A high-lift jack needs a foot that spreads its load on firm ground, or across two 89 mm square timbers laid side by side. Measured from the ground and the axis of the jack's upright, an iron swivel 64.6 mm across stands in it from 37 to 93 mm up and must turn by hand; a 12 mm pin, with 92 mm free between its 16 mm head and its lock wire, crosses both at 80 mm up, from the front or, after a quarter turn, from one end. The load is 20.7 kN down, up to 140 mm off the axis towards either end, 10 mm chain must hook in at the rear edge, a strap must pass through either end, rain runs down the upright, one person carries the jack, and 3,000 are needed a year.

Because the jack is carried, I cast the foot in A357 aluminium, heat treated to T6; iron would weigh about 2.6 times as much. Sand casting gives the ribs and legs in one piece, with 1.5 degrees of draft, and leaves only the bore and holes to machine.

The legs are at least 188 mm apart below the deck's fillets, so the 178 mm pair of timbers fits between them. Notches 4 mm deep make teeth for grip. The 65 mm bore gives the swivel 0.4 mm of play, in a boss with 12 mm of wall at its top. A 12.5 mm drain lets the rain out.

Ribs 15 mm thick run 31 degrees off the long axis, which leaves the pin's way from the ends free. The end walls dip to 70 mm for its head. Two 13.5 mm slots, open at the rear, take a chain link edgewise. Stress is estimated at 145 MPa against a yield of about 240 with the load 88 mm off the axis, still to be tested. At 140 mm the load hangs 36 mm outside the legs, and the jack tips unless the load is steadied from the side. Even then the foot can bear it as far out as the legs' edge, at 104 mm, where one leg takes the whole load, against 192/208 of it at 88 mm. The swivel's tilting moment on the boss grows faster, with the load's distance from the axis, so the stress may reach 145 × 104 / 88 = 171 MPa. The commoner A356-T6, with a yield of 165, would give way; A357-T6 leaves 29%. Against tipping, I have asked the designer of the jack's handle for a label, 100 × 30 mm, just above the handle's socket and on the side away from the upright: "Jack can tip. Steady the load from the side before lifting."

CAD program (CadQuery, mm):

```python
"""Base, sand cast in A357-T6 aluminium."""

import cadquery as cq
from math import asin, cos, degrees, radians, sin, tan

DRAFT = 1.5
BAR_L = 1219
END_HOLE, END_HOLES = 12.5, (36, BAR_L - 25)
BAR_Z = 44  # lower end
BASE_L, BASE_D, LEG_H, LEG_T, LEG_FILLET, DECK_Z = 209, 127, 25, 8.5, 7, 35  # the legs straddle two 4x4 timbers, 89 each
BOSS_D, BOSS_TOP, BORE_D, BORE_FLOOR = 92, 93, 65, 37
RIB_T, RIB_TOP, RIB_ANGLE, RIB_FILLET = 15, 81, 31, 12
END_X, END_T, END_L = 86, 13, 114
SADDLE_R, SADDLE_Z = 100, 70  # lets the base pin into a second pair of holes
STRAP_W, STRAP_H, STRAP_Z = 60, 14, 47  # strap slots
CHAIN_X, CHAIN_L, CHAIN_W = 34, 26, 13.5  # two slots open to the rear edge; a link of 3/8 inch chain slides in edgewise
LEG_TEETH, LEG_TOOTH_H = 8, 4
DRAIN_D = END_HOLE  # lets rain out of the bore
BASE_PIN_Z = BAR_Z + END_HOLES[0]


def block(length, width, radius):
    return cq.Sketch().rect(length, width).vertices().fillet(radius)


def turned(x, y, angle):
    """The point (x, y), turned about the origin."""
    a = radians(angle)
    return (x * cos(a) - y * sin(a), x * sin(a) + y * cos(a))


def rib_outline(z):
    """The four ribs and their hub at a height above the deck, rounded where they meet."""
    inset = z * tan(radians(DRAFT))
    hub, side, blend = BOSS_D / 2 - 0.5 - inset, RIB_T / 2 - inset, RIB_FILLET + inset
    end = END_X / cos(radians(RIB_ANGLE)) - RIB_T / 2
    spread = degrees(asin((side + blend) / (hub + blend)))
    root = (hub + blend) * cos(radians(spread))
    half = radians(45 + spread / 2)
    mid_x, mid_y = root - blend * cos(half), side + blend - blend * sin(half)

    shape = cq.Workplane("XY", origin=(0, 0, z)).moveTo(*turned(hub, 0, spread - RIB_ANGLE))
    for middle, angle in ((0, RIB_ANGLE), (90, 180 - RIB_ANGLE), (180, 180 + RIB_ANGLE), (270, -RIB_ANGLE)):
        shape = (
            shape.threePointArc(turned(hub, 0, middle), turned(hub, 0, angle - spread))
            .threePointArc(turned(mid_x, -mid_y, angle), turned(root, -side, angle))
            .lineTo(*turned(end, -side, angle))
            .threePointArc(turned(end + side, 0, angle), turned(end, side, angle))
            .lineTo(*turned(root, side, angle))
            .threePointArc(turned(mid_x, mid_y, angle), turned(hub, 0, angle + spread))
        )
    return shape.close().val()


def boss(part, z, edge=0.0, foot=0.0):
    """A drafted extrusion, raised to z, with a rounded top edge, and a fillet at its foot."""
    if edge:
        part = part.faces(">Z").edges().fillet(edge)
    if foot:
        ground = cq.Workplane("XY", origin=(0, 0, -0.5)).box(500, 500, 1)
        part = (
            part.union(ground)
            .edges(cq.selectors.BoxSelector((-200, -200, -0.1), (200, 200, 0.1)))
            .fillet(foot)
            .cut(ground)
        )
    return part.translate((0, 0, z))


def end_wall():
    blank = (
        cq.Workplane("XY", origin=(END_X, 0, 0))
        .placeSketch(block(END_T, END_L, 5.5))
        .extrude(RIB_TOP - DECK_Z, taper=DRAFT)
    )
    saddle = (
        cq.Workplane("YZ", origin=(END_X, 0, SADDLE_Z + SADDLE_R))
        .circle(SADDLE_R)
        .extrude(END_T, both=True)
    )
    end = boss(blank, DECK_Z, foot=3).cut(saddle)
    end = end.edges(
        cq.selectors.BoxSelector((END_X - 1, -50, RIB_TOP - 0.1), (END_X + 1, 50, RIB_TOP + 0.1))
    ).fillet(15)
    end = (
        end.edges()
        .filter(
            lambda e: e.Center().z > SADDLE_Z - 1
            and (abs(e.Center().x - END_X) > 1 or abs(e.Center().y) > END_L / 2 - 3)
        )
        .fillet(3)
    )
    strap = cq.Workplane("YZ", origin=(0, 0, STRAP_Z)).slot2D(STRAP_W, STRAP_H).extrude(BASE_L)
    return end.cut(strap)


def base_casting():
    inside = BASE_L / 2 - LEG_T
    plan = block(BASE_L, BASE_D, 3.5)

    legs = boss(cq.Workplane("XY").placeSketch(plan).extrude(LEG_H, taper=DRAFT), LEG_H)
    channel = (
        cq.Sketch()
        .polygon([
            (-inside - 0.5, -5),
            (inside + 0.5, -5),
            (inside - 2, LEG_H),
            (2 - inside, LEG_H),
            (-inside - 0.5, -5),
        ])
        .vertices(">Y")
        .fillet(LEG_FILLET)
    )
    teeth = (
        cq.Workplane("YZ")
        .rarray(BASE_D / LEG_TEETH, 1, LEG_TEETH - 1, 1)
        .polygon(4, 2 * LEG_TOOTH_H)
        .extrude(BASE_L, both=True)
    )
    base = (
        legs.mirror("XY", (0, 0, LEG_H))
        .cut(cq.Workplane("XZ").placeSketch(channel).extrude(BASE_D, both=True))
        .cut(teeth)
    )

    deck = cq.Workplane("XY").placeSketch(plan).extrude(DECK_Z - LEG_H, taper=DRAFT)
    base = base.union(boss(deck, LEG_H, 2.5))

    hub = cq.Workplane("XY").circle(BOSS_D / 2).extrude(BOSS_TOP - DECK_Z, taper=DRAFT)
    ribs = cq.Workplane(
        obj=cq.Solid.makeLoft([rib_outline(0), rib_outline(RIB_TOP - 1.5 - DECK_Z)], True)
    )
    end = end_wall()
    base = (
        base.union(boss(hub, DECK_Z, 2, 4))
        .union(boss(ribs, DECK_Z, 2.5, 2.5))
        .union(end)
        .union(end.mirror("YZ"))
    )

    inset = (DECK_Z - LEG_H) * tan(radians(DRAFT))
    slot = (
        cq.Workplane("XY", origin=(CHAIN_X, BASE_D / 2, DECK_Z))
        .slot2D(2 * CHAIN_L, CHAIN_W, 90)
        .workplane(offset=LEG_H - DECK_Z)
        .slot2D(2 * (CHAIN_L - inset), CHAIN_W - 2 * inset, 90)
        .loft(ruled=True)
    )
    return base.cut(slot).cut(slot.mirror("YZ"))


base = (
    base_casting()
    .copyWorkplane(cq.Workplane("XY", origin=(0, 0, BOSS_TOP)))
    .cboreHole(DRAIN_D, BORE_D, BOSS_TOP - BORE_FLOOR)
)
for plane in ("XZ", "YZ"):
    pin = cq.Workplane(plane, origin=(0, 0, BASE_PIN_Z)).circle(END_HOLE / 2).extrude(BOSS_D / 2 + 1, both=True)
    base = base.cut(pin)

result = base
```
